Design the shaft of a small propeller motor. Heights are from the motor's mounting face, z up.

- It turns in two 684 bearings with a 4 mm bore, at z = 0.5 to 4.5 and 7.5 to 11.5. Their inner rings are 5.6 mm outside. It must slide in by hand pressure.
- Above, it carries an aluminium rotor by a boss of 10 mm, whose face lies at z = 12. The boss has a 4.00 mm bore, reamed 5.7 mm deep.
- An M2 x 4 screw with a 0.3 mm washer, from below, keeps the rotor in. Tightening it must not squeeze the bearings; about 0.1 mm of end play is wanted.
- The propeller pulls the rotor upward with 13 N, at up to 18,000 rpm. The motor's torque doesn't pass through the shaft.
- It should survive crashes unbent.
- 8,000 a year.

Two fits on one axis decide this piece: loose enough for the bearings, tight in the rotor. I turn it from 420 stainless steel, harden it against bending and grind both diameters.

The journal is 3.995 mm, a push fit. The upper end is 4.03 mm and 5.5 mm long, so it is pressed in. If tolerances leave only 0.01 mm of that, about 90 MPa on 62 mm² at a friction of 0.1 still holds 550 N against 13 N.

Between them a collar, 0.5 mm thick, fills the space from bearing to boss. At 5.6 mm across it touches only the inner ring.

The foot ends at z = 0.4, 0.1 mm below the lower bearing. The washer therefore seats on the shaft and leaves the end play, however hard the screw is turned. The M2 thread is 4.5 mm deep, drilled 6.5 mm.

The part in CadQuery (millimetres):

```python
"""Motor shaft."""

import cadquery as cq

INNER_RING_D = 5.6
LOWER_BEARING = 0.5
TUBE_TOP = 11.5
BOSS_Z = 12
PIN_D = 4
PIN_L = 5.5
PIN_PRESS = 0.03
JOURNAL_D, END_PLAY = 3.995, 0.1  # a push fit, ground h6: 0.013 loose to 0.003 tight in a 684; the end screw seats on the shaft, never on the bearings
END_THREAD = 4.5
END_DRILL = 6.5
LEAD_IN = 0.3
SHAFT_FOOT = LOWER_BEARING - END_PLAY


def revolved(profile):
    """Turns a profile of (radius, z) about z."""
    return cq.Workplane("XZ").polyline(profile).close().revolve(360, (0, 0), (0, 1))


def tapped(d, core, thread, drilled):
    """Profile of a blind tapped hole that runs up from z = 0."""
    return [(0, 0), (d / 2, 0), (d / 2, thread), (core / 2, thread), (core / 2, drilled), (0, drilled + 0.3 * core)]


journal, pin, top, c = JOURNAL_D / 2, (PIN_D + PIN_PRESS) / 2, BOSS_Z + PIN_L, LEAD_IN
shaft = revolved([(0, SHAFT_FOOT), (journal - c, SHAFT_FOOT), (journal, SHAFT_FOOT + c), (journal, TUBE_TOP), (INNER_RING_D / 2, TUBE_TOP),
                  (INNER_RING_D / 2, BOSS_Z), (pin, BOSS_Z), (pin, top - c), (pin - c, top), (0, top)])
shaft = shaft.cut(revolved([(r, SHAFT_FOOT + z) for r, z in tapped(2, 1.6, END_THREAD, END_DRILL)]))

result = shaft
```
